Part of a towed underwater hull has to be see-through, so that staff can watch the electronics and spot water. Two such sections follow each other, one dry and one flooded, and one design should serve both. With two hulls a year, that makes four.

- Each section fills 150 mm between flush collars of 114.3 mm diameter.
- Spigots of 103.85 mm enter each end: 14 mm deep in the dry section, 5 mm in the flooded one.
- The long spigots carry two O-rings of 2.62 mm cord, 4.2 and 10.2 mm in from the collar. They need a 104 mm bore.
- Four 6 mm rods run through on a 90 mm circle and clamp the section with 2,120 N in all.
- Test: 0.4 bar of vacuum inside. Service: shallow fresh water.

Transparency and a stock size lead to cast acrylic tube, 114.3 mm outside and 101.6 mm inside. It matches the collars without turning the outside, and its bore clears the rods, which reach out to 96 mm.

Only the ends are machined. Each is faced and bored to 104 mm for 17 mm, past the 14 mm spigot. The first 2 mm open to 105.4 mm, a lead-in of about 20° that squeezes the O-rings gradually instead of cutting them. A short cone leads back to the raw bore, with no sharp step in the acrylic.

No holes are drilled, since the rods hold the tube by its end faces. Clamping gives 2,120 N ÷ 1,536 mm² = 1.4 MPa there. Vacuum adds a hoop stress of 0.44 MPa in the 5.15 mm wall.

Both ends are alike, so the tube fits either way round and in either section.

CAD program (CadQuery, mm):

```python
"""Bay tube."""

import cadquery as cq

HULL_D = 114.3
BAY_L = 150
SEAL_BORE = 104
SPIGOT_L = 16
LEAD_IN = (SEAL_BORE + 1.4, 2)  # 20 degrees, for the O-rings
ACRYLIC_BORE = 101.6  # 4 inch cast tube


def clear_tube(length):
    """A cast tube with a seal bore in each end."""
    end = [(LEAD_IN[0], 0), (SEAL_BORE, LEAD_IN[1]), (SEAL_BORE, SPIGOT_L + 1), (ACRYLIC_BORE, SPIGOT_L + 3)]
    inside = end + [(d, length - z) for d, z in reversed(end)]
    section = [(HULL_D, 0)] + inside + [(HULL_D, length)]
    return (
        cq.Workplane("XZ")
        .polyline([(d / 2, z) for d, z in section])
        .close()
        .revolve(360, (0, 0), (0, 1))
    )


result = clear_tube(BAY_L)
```
